A sleeve in the side of a machine accessory is swung 60 degrees by hand to disengage a gear. This part is what the hand pushes.

- It mounts in the sleeve's flange, 8.5 mm thick, on a flat 22.5 mm from the sleeve's axis. The flat is 9.5 mm wide, with an M6 x 1 thread in its middle, 10.5 mm deep.
- The body's face lies 4.25 mm to one side of the thread's axis, and a 55 mm collar, which turns with the sleeve, 12.25 mm to the other. The part must touch neither as it swings.
- Push: up to 50 N at its outer end.
- It must not work loose, and must be tightened with an ordinary spanner.
- Oily hands, chips and cutting oil.
- 1,500 a year.

The body's face is the near limit, 4.25 mm away, so I use 8 mm bright bar in C45, turned at both ends and chromed. That clears the face by 0.25 mm. The root tapers down to 7.5 mm, and its shoulder sits wholly on the flat.

It stands 32 mm out from the flat, which puts the hand 54.5 mm from the sleeve's axis. The M6 thread is 9 mm long, with a 4.6 mm undercut so that the shoulder pulls down tight. That undercut is the weakest section: 50 N × 34 mm over 9.6 mm³ is about 180 MPa, which C45 carries.

Two flats, 7 mm across and 6 long, are milled at the outer end, where a spanner can reach. Thread lock keeps the lever in place.

The part in FreeCAD (millimetres):

```python
"""Lever."""

import FreeCAD as App
import Part
from FreeCAD import Vector

LEVER_L, LEVER_ROOT_D, LEVER_D, LEVER_THREAD, LEVER_THREAD_L, LEVER_AF, LEVER_FLAT_L = 32, 7.5, 8, 6, 9, 7, 6
RELIEFS = {6: (4.6, 2), 10: (8, 2.5), 14: (12, 2.5)}  # thread: diameter and width of its undercut


def turned(outline):
    """A body of revolution about Z, from its half section as (diameter, z)."""
    points = [Vector(d / 2, 0, z) for d, z in outline]
    face = Part.Face(Part.makePolygon(points + points[:1]))
    return face.revolve(Vector(0, 0, 0), Vector(0, 0, 1), 360)


def flats(across, start, length):
    """What is milled off a round piece to leave two spanner flats."""
    box = Part.makeBox(across, 2 * across, length, Vector(across / 2, -across, start))
    return [box.rotated(Vector(0, 0, 0), Vector(0, 0, 1), angle) for angle in (0, 180)]


floor, width = RELIEFS[LEVER_THREAD]

LEVER_OUTSIDE = [
    (LEVER_THREAD - 1.6, -LEVER_THREAD_L),
    (LEVER_THREAD, 0.8 - LEVER_THREAD_L),
    (LEVER_THREAD, -width),
    (floor, -width),
    (floor, 0),
    (LEVER_ROOT_D, 0),
    (LEVER_D, LEVER_D),
    (LEVER_D, LEVER_L - 1),
    (LEVER_D - 2, LEVER_L),
]

lever = turned([(0, -LEVER_THREAD_L), *LEVER_OUTSIDE, (0, LEVER_L)])
for flat in flats(LEVER_AF, LEVER_L - LEVER_FLAT_L, LEVER_FLAT_L):
    lever = lever.cut(flat)

result = lever
Part.show(result)
```
